A cart's contact bumper is a steel bar that slides in and out on four of these pins; 3,200 are needed a year.

- Measured from the bar's inner face, with the bar fully out: skirt from 18.8 to 20.7 mm, with a 7.5 mm hole; plastic guide from there to 34.7 mm, with a 7.3 mm bore.
- The pin stops the bar's outward travel against the guide's inner face. Inward travel is 5 mm, and there the bar lands on the skirt, so the pin takes no impact.
- The bar is 1.2 mm thick and is held by an M4 x 8 screw from outside, through a 4.5 mm hole.
- A return spring, 7.7 mm inside, surrounds the pin between bar and skirt and pushes with 1 to 4 N.
- The pin goes in from behind the guide, before anything else is fitted there; later, 15 mm stays free.
- It runs 38.5 mm above a dusty floor, without grease.

Sliding dry in plastic near the floor calls for a smooth pin that doesn't rust: stainless 303, which also turns and taps well. Everything but the slot is made from bar in one set-up.

The shank is 7 mm, which leaves 0.3 mm of play in the guide and 0.35 mm a side inside the spring. It is 34.7 mm long, the sum of gap, skirt and guide, so that the bar stands fully out when the head touches.

The head is 10 mm across, against a 7.3 mm bore, and 2.5 mm thick. With the bar pushed in it reaches 7.5 mm behind the guide, half of the room there.

The front end has an M4 thread 9 mm deep; the screw uses 6.8 mm of it. A round pin would turn with its screw, so the head has a 1.6 mm slot for a screwdriver. Both ends are chamfered by 0.5 mm.

The part in FreeCAD (millimetres):

```python
"""Bumper pin."""

import FreeCAD as App
import Part
from FreeCAD import Vector

T_LIGHT = 1.21
T_CHASSIS = 1.9
PITCH = {2: 0.4, 3: 0.5, 4: 0.7, 5: 0.8, 6: 1, 10: 1.5}
BUMPER_PROUD = 20
PIN_D, PIN_HEAD_D, PIN_HEAD_H, PIN_TAP = 7, 10, 2.5, 9
BLOCK_W = 14
PIN_L = BUMPER_PROUD - T_LIGHT + T_CHASSIS + BLOCK_W
EDGE_BREAK = 0.5  # chamfer of both ends
SLOT_W, SLOT_DEEP = 1.6, 1.2  # a screwdriver holds the pin here while its screw is turned


def tapped_hole(d, depth):
    """A blind thread down from z = 0, with its core hole three pitches deeper."""
    core, floor = d - PITCH[d], depth + 3 * PITCH[d]
    thread = Part.makeCylinder(d / 2, depth, Vector(0, 0, -depth))
    drill = Part.makeCylinder(core / 2, floor, Vector(0, 0, -floor))
    tip = Part.makeCone(0, core / 2, 0.3 * core, Vector(0, 0, -floor - 0.3 * core))
    return thread.fuse([drill, tip]).removeSplitter()


def driver_slot(z):
    """Across the lower end of a turned piece, which lies at z."""
    return Part.makeBox(20, SLOT_W, SLOT_DEEP, Vector(-10, -SLOT_W / 2, z))


bottom = -PIN_L - PIN_HEAD_H
pin = Part.makeCylinder(PIN_D / 2, PIN_L, Vector(0, 0, -PIN_L))
head = Part.makeCylinder(PIN_HEAD_D / 2, PIN_HEAD_H, Vector(0, 0, bottom))
pin = pin.fuse(head).removeSplitter()
ends = [e for e in pin.Edges if min(abs(e.CenterOfMass.z), abs(e.CenterOfMass.z - bottom)) < 0.001]
pin = pin.makeChamfer(EDGE_BREAK, ends)
pin = pin.cut([tapped_hole(4, PIN_TAP), driver_slot(bottom)])

result = pin
Part.show(result)
```
